At the tail of a quadcopter, one part holds three antennas between two plates. 400 a year.

Datum: midway between the two rear posts, on the lower plate; x sideways, y to the rear, z up, in mm.

- Posts at x = ±11, knurled to 5.2 across, 30 high between the plates. The part slides on before the upper plate is fitted, and the plates then hold it.
- Video antenna: 56 long, leaning back at 40° above the horizontal. It screws onto a socket with a 6.35 thread, whose hexagon, 8 across flats and 2 thick, sits behind the wall and must not turn.
- Two receiver aerials in tubes 3 across and 65 long, fed by leads 1.1 thick from below. They should stand roughly at right angles to each other.
- Rear propellers: axes at (±84, 15), 127 across, blade tips at z = 22. Keep at least 2 from the tubes.
- Frequent crashes; low mass.

Three antennas in three directions make a shape with no common draw, so I print it in PA12 powder. Nylon is tough, and radio waves pass through it.

On each post sits a lower sleeve 8 mm high and an upper one 6 mm high, joined by a 3.6 mm web. That weighs less than a full-length tube. The part is 30 mm high, so the plates trap it without screws. The bores are drilled to 5.3 mm to slide over the knurl. A bridge 3 mm deep ties the two sides together at the top.

The video socket passes through a 3 mm wall, tilted to give the 40°, in a 6.5 mm hole. Behind it, a hexagonal pocket 8.2 mm across flats and 2 mm deep stops the socket from turning.

The tube sockets point 47.5° outward and 30.5° up. The aerials then stand 79° apart, and the blades pass about 3 mm from the tubes. Each socket is 6 mm deep and drilled to 3.1 mm. A 2 mm bore below it lets the lead through and leaves a shoulder for the tube.

The part in FreeCAD (millimetres):

```python
"""Antenna mount. About the foot of the tail standoffs."""

import math

import FreeCAD as App
import Part
from FreeCAD import Vector

POST_H = 30
TAIL_POST = (11, 67)
KNURL_D = 5.2  # over the crests that the knurl raises
LEAD_IN = 0.3
MOUNT_H, SLEEVE_BORE = POST_H, KNURL_D + 0.1  # the mount slides over the knurl, and deck and top plate hold it
SLEEVE_D, SLEEVE_END_D, SLEEVE_TAPER, LOWER_SLEEVE_H, UPPER_SLEEVE_H, WEB_T = 8.4, 7, 3.5, 8, 6, 3.6
WEB = [(2, 0), (4.5, 0), (5, 10), (10.5, 19), (10.5, 23), (6, MOUNT_H), (2, MOUNT_H)]  # behind the standoff, and up
BRIDGE_H = 3
SMA_Y, SMA_Z, SMA_RISE, SMA_WALL = 11.5, 22.5, 40, 3  # from the foot of the tail standoffs
SMA_HOLE = 6.5
SMA_AF = 8
SMA_HEX_H, SMA_POCKET_AF, SMA_BOSS_D = 2, 8.2, 13  # a pocket keeps the socket from turning
AERIAL_AT, AERIAL_SPREAD, AERIAL_RISE = (10, 7.5, 19.5), 47.5, 30.5
AERIAL_BORE = 2
AERIAL_SOCKET_D = 5.8
AERIAL_SOCKET_L = 6
AERIAL_SEAT = 3.1
UP = Vector(0, 0, 1)


def rounded_outline(corners):
    """A face through corners (x, y, radius)."""
    points = [Vector(x, y, 0) for x, y, r in corners]
    arcs = []
    for i, (x, y, r) in enumerate(corners):
        p = points[i]
        back = (points[i - 1] - p).normalize()
        ahead = (points[(i + 1) % len(points)] - p).normalize()
        inward = (back + ahead).normalize()
        half_angle = back.getAngle(ahead) / 2
        reach = r / math.tan(half_angle)
        middle = p + inward * (r / math.sin(half_angle) - r)
        arcs.append((p + back * reach, middle, p + ahead * reach))
    edges = []
    for i, arc in enumerate(arcs):
        edges.append(Part.Arc(*arc).toShape())
        edges.append(Part.LineSegment(arc[2], arcs[(i + 1) % len(arcs)][0]).toShape())
    return Part.Face(Part.Wire(edges))


def both_sides(half):
    return half + [(-x, y, r) for x, y, r in reversed(half)]


def aerial_plane(side):
    """At the foot of a receiver antenna tube, in the mount's coordinates, with z along the tube and x outward."""
    way = App.Rotation(UP, -side * AERIAL_SPREAD) * App.Rotation(Vector(1, 0, 0), AERIAL_RISE - 90)
    return App.Placement(Vector(side * AERIAL_AT[0], *AERIAL_AT[1:]), way * App.Rotation(UP, 90 * (1 - side)))


SMA_PLANE = App.Placement(
    Vector(0, SMA_Y, SMA_Z),
    App.Rotation(UP, 180) * App.Rotation(Vector(1, 0, 0), 90 - SMA_RISE),
)

x = TAIL_POST[0]
solids = []
for side in (-1, 1):
    lower_taper_z = LOWER_SLEEVE_H - SLEEVE_TAPER
    upper_z = MOUNT_H - UPPER_SLEEVE_H
    for sleeve in (
        Part.makeCylinder(SLEEVE_D / 2, lower_taper_z),
        Part.makeCone(SLEEVE_D / 2, SLEEVE_END_D / 2, SLEEVE_TAPER, Vector(0, 0, lower_taper_z)),
        Part.makeCone(SLEEVE_END_D / 2, SLEEVE_D / 2, SLEEVE_TAPER, Vector(0, 0, upper_z)),
        Part.makeCylinder(SLEEVE_D / 2, UPPER_SLEEVE_H - SLEEVE_TAPER, Vector(0, 0, upper_z + SLEEVE_TAPER)),
    ):
        # the seam lies inside the web
        solids.append(sleeve.rotated(Vector(0, 0, 0), UP, 90).translated(Vector(side * x, 0, 0)))
    web = Part.makePolygon([Vector(side * x - WEB_T / 2, y, z) for y, z in WEB + WEB[:1]])
    solids.append(Part.Face(web).extrude(Vector(WEB_T, 0, 0)))
    socket = Part.makeCylinder(AERIAL_SOCKET_D / 2, AERIAL_SOCKET_L)
    solids.append(socket.transformed(aerial_plane(side).toMatrix()))
bridge_l = 2 * x - WEB_T / 2  # ends inside the webs
solids.append(Part.makeBox(bridge_l, WEB[-2][0] - WEB[0][0], BRIDGE_H,
                           Vector(-bridge_l / 2, WEB[0][0], MOUNT_H - BRIDGE_H)))

plate = rounded_outline(both_sides([(SMA_AF / 2 + 1, -SMA_BOSS_D / 2 - 0.3, 2), (x - 0.5, 1.5, 1), (x - 0.5, 9, 0.5)]))
plate = plate.extrude(Vector(0, 0, -SMA_WALL))
solids.append(plate.transformed(SMA_PLANE.toMatrix()))

boss_z = -SMA_WALL - SMA_HEX_H
corner_r = SMA_POCKET_AF / 2 / math.cos(math.radians(30))
hexagon = [Vector(corner_r * math.cos(math.radians(60 * i)), corner_r * math.sin(math.radians(60 * i)), boss_z - 1)
           for i in range(6)]
pocket = Part.Face(Part.makePolygon(hexagon + hexagon[:1])).extrude(Vector(0, 0, SMA_HEX_H + 2))
boss = Part.makeCylinder(SMA_BOSS_D / 2, SMA_HEX_H, Vector(0, 0, boss_z)).cut(pocket)
solids.append(boss.transformed(SMA_PLANE.toMatrix()))

mount = solids[0]
for solid in solids[1:]:
    mount = mount.fuse(solid)
mount = mount.removeSplitter()

sma_hole = Part.makeCylinder(SMA_HOLE / 2, SMA_WALL + 1, Vector(0, 0, -SMA_WALL - 1))
mount = mount.cut(sma_hole.transformed(SMA_PLANE.toMatrix()))
for side in (-1, 1):
    mount = mount.cut(Part.makeCylinder(SLEEVE_BORE / 2, MOUNT_H + 2, Vector(side * x, 0, -1)))
    mount = mount.cut(Part.makeCone(SLEEVE_BORE / 2 + LEAD_IN, SLEEVE_BORE / 2, LEAD_IN, Vector(side * x, 0, 0)))
for side in (-1, 1):
    point_h = 0.3 * AERIAL_SEAT
    seat = Part.makeCylinder(AERIAL_SEAT / 2, 2 * AERIAL_SOCKET_L)
    point = Part.makeCone(0, AERIAL_SEAT / 2, point_h, Vector(0, 0, -point_h))  # the drill's point
    bore = Part.makeCylinder(AERIAL_BORE / 2, AERIAL_SOCKET_L, Vector(0, 0, -AERIAL_SOCKET_L))
    drill = seat.fuse(point).fuse(bore)
    # the seam lies on the open side of the web
    inward = aerial_plane(side) * App.Placement(Vector(0, 0, 0), App.Rotation(UP, 180))
    mount = mount.cut(drill.transformed(inward.toMatrix()))

result = mount.removeSplitter()
Part.show(result)
```
